- In a vane motor, a fixed stopper parts the two air sides. This seal closes the gap all round it.
- Datum: rotor axis and the chamber's mid-length.
- Chamber: 28 mm bore, end walls at ±11 mm, narrowing at 20° over the last 2 mm. Its halves meet 3 mm from mid-length, where their lead-ins widen the bore by up to 0.09 mm a side over 1 mm of length. A 13 mm hub turns on the inner side.
- Stopper groove: 2 mm wide at mid-length, 2.5 mm across the end faces. Floors lie 7.7 and 12.8 mm from the axis at mid-length, 0.1 mm deeper near the ends, and at ±9.8 mm along it.
- A 3 mm pin runs lengthwise through the stopper, 10.25 mm from the axis, and crosses the groove at both ends. Round recesses of 5.3 mm surround it there.
- Up to 0.7 MPa from either side; low drag on the hub; greased.
- The hub and both chamber halves slide past it lengthwise at assembly.
- 3,000 a year.

The leak path is a closed loop, so the seal is a closed frame, stretched over the stopper into its groove. It is nitrile of 60 Shore A for low drag, compression moulded flat with a side core for each eye.

The frame is 1.3 mm wide and 1.5 mm high. From groove floor to wall there is 1.2 mm at mid-length, which squeezes it by 0.3 mm, or 20%; near the ends 14% remains, and 12% where the chamber halves meet. It fills 1.95 of the 2.4 mm² at mid-length, so the squeezed rubber has somewhere to go.

A 1.3 mm strip can't pass a 3 mm pin. Each end therefore widens into an eye of 4.6 mm that closes round the pin and seals against the end wall.

The outer corners follow the chamber's taper. The two corners beside the hub have a 0.4 mm chamfer, which leads the hub in.

The model, in FreeCAD:

```python
"""Stopper seal."""

from math import radians, tan

import FreeCAD as App
import Part
from FreeCAD import Vector

CHAMBER_R = 14
CHAMBER_LENGTH = 22
HUB_R = 6.5
TAPER_ANGLE = 20
TAPER_LENGTH = 2
STOPPER_PIN_D = 3
STOPPER_PIN_OFFSET = (HUB_R + CHAMBER_R) / 2
SEAL_ROOM = 1.2
SEAL_SQUEEZE = 0.3  # 20% at the middle, 14% where the groove's draft ends
SEAL_LEAD = 0.4
SEAL_WIDTH = 1.3
SEAL_EYE_R = 2.3


def lean(height, angle):
    """How far a drafted wall leans over its height."""
    return height * tan(radians(angle))


def half_section(*points):
    """A closed outline of (radius, z) points, in the XZ plane."""
    corners = [Vector(x, 0, z) for x, z in points]
    return Part.Face(Part.makePolygon(corners + corners[:1]))


def chamber_section(radial, axial):
    """The chamber's half section about its middle, grown by so much."""
    r, straight, end = CHAMBER_R + radial, CHAMBER_LENGTH / 2 - TAPER_LENGTH, CHAMBER_LENGTH / 2 + axial
    upper = [(r, straight), (r - lean(end - straight, TAPER_ANGLE), end), (0, end)]
    return half_section(*upper, *[(x, -z) for x, z in upper[::-1]])


section = chamber_section(SEAL_SQUEEZE, SEAL_SQUEEZE)
seal = section.translated(Vector(0, -SEAL_WIDTH / 2, 0)).extrude(Vector(0, SEAL_WIDTH, 0))

inner_r = HUB_R - SEAL_SQUEEZE
hub = Part.makeBox(2 * inner_r, 2 * SEAL_WIDTH, 2 * CHAMBER_LENGTH,
                   Vector(-inner_r, -SEAL_WIDTH, -CHAMBER_LENGTH))
window_width = CHAMBER_R - HUB_R - 2 * SEAL_ROOM
window_length = CHAMBER_LENGTH - 2 * SEAL_ROOM
window = Part.makeBox(window_width, 2 * SEAL_WIDTH, window_length,
                      Vector(STOPPER_PIN_OFFSET - window_width / 2, -SEAL_WIDTH, -window_length / 2))
seal = seal.cut(hub).cut(window)

# A lead-in for the hub, within what the corner is squeezed
corners = [e for e in seal.Edges
           if abs(e.CenterOfMass.x - inner_r) < 1e-3 and abs(e.CenterOfMass.y) < 1e-3]
seal = seal.makeChamfer(SEAL_LEAD, corners)

# An eye round each end of the pin
eyes = [
    Part.makeCylinder(SEAL_EYE_R, SEAL_ROOM + SEAL_SQUEEZE,
                      Vector(STOPPER_PIN_OFFSET, 0, way * (CHAMBER_LENGTH / 2 - SEAL_ROOM)),
                      Vector(0, 0, way))
    for way in (1, -1)
]
seal = seal.multiFuse(eyes).removeSplitter()
pin_hole = Part.makeCylinder(STOPPER_PIN_D / 2, 2 * CHAMBER_LENGTH,
                             Vector(STOPPER_PIN_OFFSET, 0, -CHAMBER_LENGTH))

result = seal.cut(pin_hole)
Part.show(result)
```
